A robot's elbow turns on a steel pin that passes through two aluminium ears, with the arm's bearings between them. At one end a part must fill the space between pin and ear. Distances count outward from the pivot's middle.

- Pin: 60.02 mm, threaded M60 × 2 at its end for a nut.
- Ear: 75 mm bore from 101 to 150 mm.
- Bearing: the inner ring's outer face lies at 87 mm. The nut must clamp it through this part, and may not touch the ear.
- A lip seal for a 75 mm shaft sits from 87 to 97 mm.
- The part goes in from outside, after the pin.
- Radial load 30 kN at rest, 95 kN in an emergency stop, reversing. No play is allowed from 5 to 60 °C.
- 600 a year.

Reversing load and no play call for a press in the ear as well as on the pin. The ear is aluminium and grows more than steel: 75 mm × 0.0000095 × 40 K = 0.03 mm by 60 °C. So the outside is 75.05 mm there and keeps about 0.02 mm of grip. The bore is 60.00, tight on the pin by 0.02.

From 101 mm inward the outside drops to 74.96. That part slips through the ear's bore without being scored, and gives the seal a smooth track. With a square step at 101 mm, a sharp edge would stand 0.025 mm proud of the ear's bore all round, and could shave the aluminium and cost grip. So the step is a taper, from 74.96 mm at 98 mm to 75.05 mm at 101 mm, which clears the seal by 1 mm.

The sleeve runs from 87 to 153 mm. It stands 3 mm out of the ear, so the nut bears on it alone and clamps the bearing solid. The ends have 1 mm chamfers.

At 95 kN the ear's bore sees 95,000 / (75 × 49) = 26 MPa. With a 7.5 mm wall, quenched and tempered 42CrMo4 is ample. It is turned from tube and ground outside and in, since both fits are hundredths.

The part in FreeCAD (millimetres):

```python
"""Elbow sleeve. The origin is the pivot's middle, and outward is -z: the sleeve runs from z = -87 to -153."""

import FreeCAD as App
import Part
from FreeCAD import Vector

ELBOW_BEARING = (60, 95, 23)
ELBOW_SEAL = (75, 95, 10)
ELBOW_CUP_AT = 64
SLIP = 0.04
PRESS = 0.05  # interference of the sleeve in the aluminium ear
EAR_IN = 101
EAR_TAPER = 3  # leads the pressed diameter into the ear, and ends 1 mm short of the seal
ELBOW_CONE = ELBOW_CUP_AT + ELBOW_BEARING[2]

start = -153
end = -ELBOW_CONE
lead = 1
press_radius = (ELBOW_SEAL[0] + PRESS) / 2
slip_radius = (ELBOW_SEAL[0] - SLIP) / 2
bore_radius = ELBOW_BEARING[0] / 2

# (radius, z) up the outside, then down the bore
corners = [
    (press_radius - lead, start),
    (press_radius, start + lead),
    (press_radius, -EAR_IN),
    (slip_radius, -EAR_IN + EAR_TAPER),
    (slip_radius, end - lead),
    (slip_radius - lead, end),
    (bore_radius + lead, end),
    (bore_radius, end - lead),
    (bore_radius, start + lead),
    (bore_radius + lead, start),
]
points = [Vector(r, 0, z) for r, z in corners]
half_section = Part.Face(Part.makePolygon(points + points[:1]))

result = half_section.revolve(Vector(0, 0, 0), Vector(0, 0, 1), 360)
Part.show(result)
```
